It carries the stock, the vise and both columns of a band saw. x runs along the band from midway between the columns, y back from their line, z up from the deck (mm).
- Deck: M12 threads, x −210/30/270, y ±131.
- Table: z 155.
- Pedestals: M12, x −280/−240, y ±62, and x 226/308, y ±94; 8 mm dowels, x −260, y ±62 (reamed through the pedestal's foot once the band is set square), and x 205, y ±60.
- Lift pipes: 54 clear, x 260, y 6.5.
- Vise slide: neck 49.75 wide, x 95–155; keeper 80, x 28–210, 24.25 below the table; 305 travel left.
- Vise cylinder: end face x −305, axis z 108; spigot 40, M10 at ±42/±22.
- Front table: face y −112; M12, x −75/46/167, z 85.
- Length stop: 16 journal, x 302, z 96; M16 bar, x 244, z 133.

Stock: 5.4 kN. Vise: 6.8 kN, 150 above the table at most. Coolant falls in. 300 a year.

So many seats at different levels suit a casting, and 300 a year repay a simple pattern. Grey iron also makes a good way for the vise slide. The bed is sand-cast on one core as a box open below, stress-relieved so that the ways stay true, then machined.

The grip acts 150 + 47 = 197 mm above the vise cylinder's axis and tips the jaw with 6.8 kN x 0.197 m = 1.34 kN m. The keeper holds against the top's machined underside, so the top is 24 mm thick there. That also gives the pedestals' M12 threads their length. A 50 mm slot guides the slide's neck.

Side walls are about 12 mm, with short ribs under the top. The left end is at least 24 mm, to take the cylinder's M10 threads, 18 mm deep. A flange reaches beyond the walls, where the deck screws can be turned. A passage 30 wide and 20 high at each end lets coolant out.

CAD program (CadQuery, mm):

```python
"""Bed. The columns' line is at y = 200 and the deck's top at z = 470."""

import math
import cadquery as cq

DRAFT = 1
POCKET_DRAFT = 1.5
STOCK = 3
FILLET = 4
SPOT_D, SPOT = 22, 2  # faces for the heads of M12 screws
DECK_Z = 470
STANDPIPE_D = 60
STANDPIPE_WALL = 3
HOSE_HOLES = [(-405, 150), (250, 480), (260, 206.5)]  # to the vise, the frame and the lift cylinder
TABLE_Z = 625
BED_X0, BED_X1, BED_Y0, BED_Y1 = -305, 342, 88, 312
BED_WALL, BED_TOP, BED_FOOT, BED_BOSS, BED_RIBS = 12, 24, 20, 40, (-200, -140, -15, 105)
BED_BOLTS = [(x, y) for x in (-210, 30, 270) for y in (BED_Y0 - 19, BED_Y1 + 19)]
COLUMN_X = 260
COLUMN_Y = 200
JAW_X = 170
JAW_PLATE = 15
JAW_FOOT = 60
OPENING, SLOT_W, VISE_Z, SLIDE_X = 305, 50, 578, 28
SLIDE_W = 80
SLIDE_END = JAW_X + 40
VISE_BOLTS = [(u, v) for u in (-42, 42) for v in (-22, 22)]
VISE_BOLT_DEPTH = 18
VISE_SPIGOT = 40
OUTFEED_BOLTS = [(x, 555) for x in (-75, 46, 167)]
STOP_SCREW = (302, 566)
STOP_BAR = (244, 603)
PEDESTAL_BOLTS = [(x, COLUMN_Y + y) for x in (226, 308) for y in (-94, 94)]
DOWEL_D, DOWEL_IN = 8, 12
PEDESTAL_DOWELS, POST_DOWELS = [(205, COLUMN_Y + y) for y in (-60, 60)], [(0, y) for y in (-62, 62)]
POST_BOLTS = [(x, y) for x in (-20, 20) for y in (-62, 62)]
PITCHES = {10: 1.5, 12: 1.75, 16: 2}


def block(xs, ys, zs):
    middle = tuple(sum(span) / 2 for span in (xs, ys, zs))
    return cq.Workplane("XY", origin=middle).box(*(abs(b - a) for a, b in (xs, ys, zs)))


def prism(corners, start, end, draft=0):
    """An outline of corners (x, y, radius), extruded along z; with a draft it narrows toward the end."""
    points = [c[:2] for c in corners]
    outline = cq.Sketch().polygon(points + points[:1])
    for x, y, r in corners:
        if r:
            outline = outline.reset().vertices(cq.selectors.NearestToPointSelector((x, y, 0))).fillet(r)
    return cq.Workplane("XY", origin=(0, 0, start)).placeSketch(outline.reset()).extrude(end - start, taper=draft)


def cast_pocket(corners, mouth, floor):
    """The sand that stands in a casting's pocket: drafted, and rounded at the floor."""
    return prism(corners, mouth, floor, POCKET_DRAFT).faces(">Z").edges().fillet(FILLET)


def holes(axis, places, d, start, end):
    plane, origin, way = {
        "x": ("YZ", (start, 0, 0), 1),
        "y": ("XZ", (0, start, 0), -1),
        "z": ("XY", (0, 0, start), 1),
    }[axis]
    return cq.Workplane(plane, origin=origin).pushPoints(places).circle(d / 2).extrude(way * (end - start))


def core_drill(d, pitch):
    return round(d - pitch + 0.01, 1)


def tapped(axis, places, d, start, end):
    """Blind threads from start to end; the core drill goes three pitches further."""
    pitch = PITCHES[d]
    tip = end + math.copysign(3 * pitch, end - start)
    return holes(axis, places, d, start, end).union(holes(axis, places, core_drill(d, pitch), end, tip))


def frame_of(us, vs, r=0):
    return [(us[0], vs[0], r), (us[1], vs[0], r), (us[1], vs[1], r), (us[0], vs[1], r)]


def about(middle, size):
    return middle - size / 2, middle + size / 2


BED_UNDER, JAW_BACK = TABLE_Z - BED_TOP, JAW_X - JAW_PLATE - JAW_FOOT
BED_SLOT = frame_of((JAW_BACK - OPENING - 12, JAW_X + 12), about(COLUMN_Y, SLOT_W), 10)
BED_WAY = frame_of((SLIDE_X - OPENING - 4, SLIDE_END + 4), about(COLUMN_Y, SLIDE_W + 12), 10)
BED_THRUST_FACE = frame_of(about(STOP_SCREW[0], 46), (BED_Y0 + BED_BOSS, BED_Y0 + BED_BOSS + 24), 10)
BED_DRAIN = frame_of((BED_X0 - 20, BED_X1 + 20), about(COLUMN_Y + 60, 30))
BED_POST_BOLTS, BED_DOWELS = ([(x - COLUMN_X, y + COLUMN_Y) for x, y in places] for places in (POST_BOLTS, POST_DOWELS))


def bed_core():
    """The room under the bed; ribs carry the slotted top, and bosses take the threads"""
    def rib(middle, width, wall, tip):
        way = math.copysign(1, tip - wall)
        return [(middle - way * width / 2, wall, 9), (middle - way * width / 2, tip, 2), (middle + way * width / 2, tip, 2), (middle + way * width / 2, wall, 9)]

    left, right, front, rear = BED_X0 + 26, BED_X1 + STOCK - BED_WALL, BED_Y0 + BED_WALL - STOCK, BED_Y1 + STOCK - BED_WALL
    along_front = sorted([*((x, 6, 50) for x in BED_RIBS), *((x, 24, 22) for x, _ in OUTFEED_BOLTS), (STOP_BAR[0], 30, BED_BOSS)])
    room = [(left + 20, front, 12), *(corner for x, width, depth in along_front for corner in rib(x, width, front, BED_Y0 + depth)), *rib(STOP_SCREW[0], 32, front, BED_Y0 + BED_BOSS + 1)[:2],
            (right, BED_Y0 + BED_BOSS + 1, 12), (right, rear, 12), *(corner for x in BED_RIBS[::-1] for corner in rib(x, 6, rear, BED_Y1 - 50)), (left + 20, rear, 12), (left, rear - 20, 12), (left, front + 20, 12)]
    return cast_pocket(room, DECK_Z - STOCK, BED_UNDER - SPOT)


def bed_casting():
    sole, flange = DECK_Z - STOCK, DECK_Z + BED_FOOT + SPOT
    x0, x1, y0, y1 = BED_X0 - 2 * STOCK, BED_X1 + STOCK, BED_Y0 - 2 * STOCK, BED_Y1 + STOCK

    def where_flange_meets_wall(edge):
        middle = edge.Center()
        return DECK_Z < middle.z < flange + 1 and min(abs(middle.y - y0), abs(middle.y - y1)) < 1

    return (
        prism([(x0 + 32, y0, 9), (x1, y0, 9), (x1, y1, 9), (x0 + 32, y1, 9), (x0, y1 - 32, 9), (x0, y0 + 32, 9)], sole, TABLE_Z + STOCK, DRAFT)
        .union(prism(frame_of((BED_X0 + 50, BED_X1 - 20), (BED_Y0 - 36, BED_Y1 + 36), 12), sole, flange, DRAFT))
        .edges()
        .filter(where_flange_meets_wall)
        .fillet(FILLET)
        .cut(bed_core())
    )


xs, ys, sole, top = (BED_X0 - 10, BED_X1 + 10), (BED_Y0 - 40, BED_Y1 + 40), DECK_Z - STOCK, TABLE_Z + STOCK
result = (
    bed_casting()
    .intersect(block((BED_X0, xs[1]), ys, (DECK_Z, TABLE_Z)))
    .cut(block(xs, (ys[0], BED_Y0), (DECK_Z + 1.5 * BED_FOOT, top)))
    .cut(prism(BED_SLOT, sole, top))
    .cut(prism(BED_WAY, sole, BED_UNDER))
    .cut(prism(BED_THRUST_FACE, sole, STOP_SCREW[1] + 16))
    .cut(prism(BED_DRAIN, sole, DECK_Z + BED_FOOT))  # lets coolant out
    .cut(holes("z", BED_BOLTS, 13.5, sole, DECK_Z + BED_FOOT))
    .cut(holes("z", BED_BOLTS, SPOT_D, DECK_Z + BED_FOOT, top))
    .cut(tapped("z", BED_POST_BOLTS + PEDESTAL_BOLTS, 12, TABLE_Z, TABLE_Z - BED_TOP))  # they also take the eye bolts that lift the bed
    .cut(holes("z", BED_DOWELS + PEDESTAL_DOWELS, DOWEL_D, TABLE_Z - DOWEL_IN - 2, top))
    .cut(holes("z", HOSE_HOLES[2:], STANDPIPE_D - 2 * STANDPIPE_WALL, sole, top))  # the lift cylinder's fittings
    .cut(holes("x", [(COLUMN_Y, VISE_Z)], VISE_SPIGOT, BED_X0, BED_X0 + 32))
    .cut(tapped("x", [(COLUMN_Y + u, VISE_Z + v) for u, v in VISE_BOLTS], 10, BED_X0, BED_X0 + VISE_BOLT_DEPTH))
    .cut(holes("y", OUTFEED_BOLTS, 12, BED_Y0, BED_Y0 + 28))
    .cut(holes("y", [STOP_SCREW], 16, BED_Y0, BED_Y0 + BED_BOSS))
    .cut(tapped("y", [STOP_BAR], 16, BED_Y0, BED_Y0 + 26))
)
```
